The tread of a small omni wheel's roller must grip a smooth indoor floor and let the wheel run round. Measured from the roller's middle, its axis lies 23 mm from the axle of a 60 mm wheel, between arm faces 9.4 mm to either side; it sits on a hard plastic core that tapers from 8 mm at the middle to 6 mm at 7.5 mm out, with 4 mm noses that reach 9.2 mm and take the end thrust. A second row, turned 36°, takes over between rollers; each roller may carry 3.6 N, and 80,000 treads are needed a year.

For grip I choose TPE of 80 Shore A, moulded straight over the core. The core's double taper locks it both ways, so it needs no glue.

The outline is an arc of the wheel's own 30 mm radius. That makes the barrel 14 mm thick in the middle and 11.3 mm at its ends, and leaves an almost even 3 mm of rubber over the tapered core. At 17.8 mm long, with 0.5 mm edges, it nearly reaches the point where the other row takes over, and the wheel drops by only about 0.01 mm there.

The core's noses stand 0.3 mm out at each end. They meet the arms first, so the rubber can't rub and brake the roller.

The mould parts round the middle, across the surface that runs on the floor. A groove 0.6 mm wide and 0.05 mm deep keeps the flash below the surface.

The model, in build123d:

```python
"""Roller. The tread: a barrel whose outline is an arc of the wheel's circle."""

from math import radians, sqrt, tan
from build123d import *

WHEEL_D = 60
DRAFT = 1
ROOT_R = 0.4
ROLLER_D, ROLLER_L, ROLLER_EDGE_R = 14, 17.8, 0.5
PIN_R = (WHEEL_D - ROLLER_D) / 2
SEAM_W, SEAM_DEPTH = 0.6, 0.05  # keeps the flash of the parting below the tread
NOSE_D, NOSE_L = 4, 0.3  # each end of the core stands this far out of the tread and takes the wheel's thrust
CORE_D, CORE_SHOULDER_D, CORE_BODY_L = 8, 6, 15  # a double cone, which locks the tread both ways
CORE_L = ROLLER_L + 2 * NOSE_L


def core_blank():
    """The roller's core without its bore."""
    nose, body = CORE_L / 2, CORE_BODY_L / 2
    end = [(CORE_SHOULDER_D / 2, body), (NOSE_D / 2 + (nose - body) * tan(radians(3 * DRAFT)), body), (NOSE_D / 2, nose), (0, nose)]
    with BuildPart() as blank:
        with BuildSketch(Plane.XZ) as profile:
            Polygon(*[(r, -z) for r, z in end[::-1]], (CORE_D / 2, 0), *end, align=None)
            fillet(profile.vertices().filter_by(lambda v: body / 2 < abs(v.Y) < ROLLER_L / 2), ROOT_R)
            chamfer(profile.vertices().filter_by(lambda v: v.X > 0 and abs(v.Y) > ROLLER_L / 2), NOSE_L / 2)
        revolve(axis=Axis.Z)
    return blank.part


half, core = ROLLER_L / 2, core_blank()
end_r = sqrt((WHEEL_D / 2) ** 2 - half ** 2) - PIN_R
with BuildPart() as roller:
    with BuildSketch(Plane.XZ) as profile:
        with BuildLine():
            ThreePointArc((end_r, -half), (ROLLER_D / 2, 0), (end_r, half))
            Polyline((end_r, half), (0, half), (0, -half), (end_r, -half))
        make_face()
        fillet(profile.vertices().group_by(Axis.X)[-1], ROLLER_EDGE_R)
        Polygon((ROLLER_D / 2 - SEAM_DEPTH, 0), (ROLLER_D / 2 + SEAM_DEPTH, -SEAM_W), (ROLLER_D / 2 + SEAM_DEPTH, SEAM_W), align=None, mode=Mode.SUBTRACT)
    revolve(axis=Axis.Z)
    add(core, mode=Mode.SUBTRACT)

result = roller.part
```
